One of the two main pivots of a ball robot is a fixed axle, on which a geared sleeve turns. Design that axle.

The datum is the end face of the robot's frame; plus is outward.

| Neighbour | Place |
|---|---|
| Frame pad, 8 mm bore | −12 to 0 mm |
| Frame rib, 6 mm bore | −43 to −34 mm |
| M3 set screw in the rib | −37.5 mm |
| Motor plate, 8 mm bore | 0 to 4 mm |
| Thrust bearing, 8 mm bore | 4 to 9 mm |
| Two needle bearings for an 8 mm shaft, no inner rings | 15.5 to 23.5 and 27.5 to 35.5 mm |
| Bottom of the sleeve's bore | 36.5 mm |

It is pushed in by hand from outside and must come out again. A bump bends it with 19 N m just outside the frame. The needles need a surface of 58 HRC or more. The robot works indoors, and we build two a year.

Needles running straight on the shaft decide the material: 100Cr6, turned, hardened to 60 HRC and then ground. A softer axle would need inner rings, for which an 8 mm needle bore has no room.

The bump gives 19 000 / (π × 8³ / 32) = 380 MPa, so the loaded length stays a plain 8 mm cylinder without grooves or shoulders. It is exactly 8 mm from the motor plate outward, and 7.98 mm inside the plate and pad, where it has to slide in by hand.

The inner end steps down to 5.98 mm for the rib, through a 2 mm long taper that guides it home. The set screw's flat is here, 1 mm deep, because the bending has almost died away at the rib. The flat keeps the axle from turning and, by its ends, from sliding out. A steel set screw has about 45 to 53 HRC, so it raises no burr on the harder axle that could jam it when it is pulled.

The outer end stops at 36 mm, just past the second needle bearing.

CAD program (CadQuery, mm):

```python
"""Longitude axle."""

import cadquery as cq

SLIP = 0.02  # off a shaft or spigot that is pushed in by hand
EDGE = 0.3  # lead-in chamfers
AXLE_FLAT = 1  # depth of the flats that set screws bear on
NEEDLE_BEARING_BORE = 8  # shaft diameter, inside the needles
FRAME_X = 114
RIB_X = 72
AXLE_D = 8
AXLE_FLAT_W = 5
AXLE_TAIL, AXLE_SCREW_X = FRAME_X - RIB_X, 76.5  # the flats lie in the ribs, where the axles aren't bent
AXLE_TIP, AXLE_TIP_L, AXLE_TAPER = 6, 9, 2  # the thinner end in the rib leaves its set screw a wall
AXLE_SCREW_Z = AXLE_SCREW_X - FRAME_X
LONG_AXLE_END = 150
PLATE_T = 4

tip_r = (AXLE_TIP - SLIP) / 2
axle_r = (AXLE_D - SLIP) / 2
bearing_r = NEEDLE_BEARING_BORE / 2
end = LONG_AXLE_END - FRAME_X

profile = [
    (0, -AXLE_TAIL),
    (tip_r - EDGE, -AXLE_TAIL),
    (tip_r, EDGE - AXLE_TAIL),
    (tip_r, AXLE_TIP_L - AXLE_TAIL),
    (axle_r, AXLE_TIP_L + AXLE_TAPER - AXLE_TAIL),
    (axle_r, PLATE_T),
    (bearing_r, PLATE_T),
    (bearing_r, end - EDGE),
    (bearing_r - EDGE, end),
    (0, end),
]

shaft = cq.Workplane("XZ").polyline(profile).close().revolve(360, (0, 0), (0, 1))

# a flat for a set screw on the +x side
flat = (
    cq.Workplane("XY", origin=(AXLE_TIP / 2 - AXLE_FLAT, 0, AXLE_SCREW_Z))
    .box(AXLE_TIP, AXLE_TIP, AXLE_FLAT_W, centered=(False, True, True))
)

result = shaft.cut(flat)
```
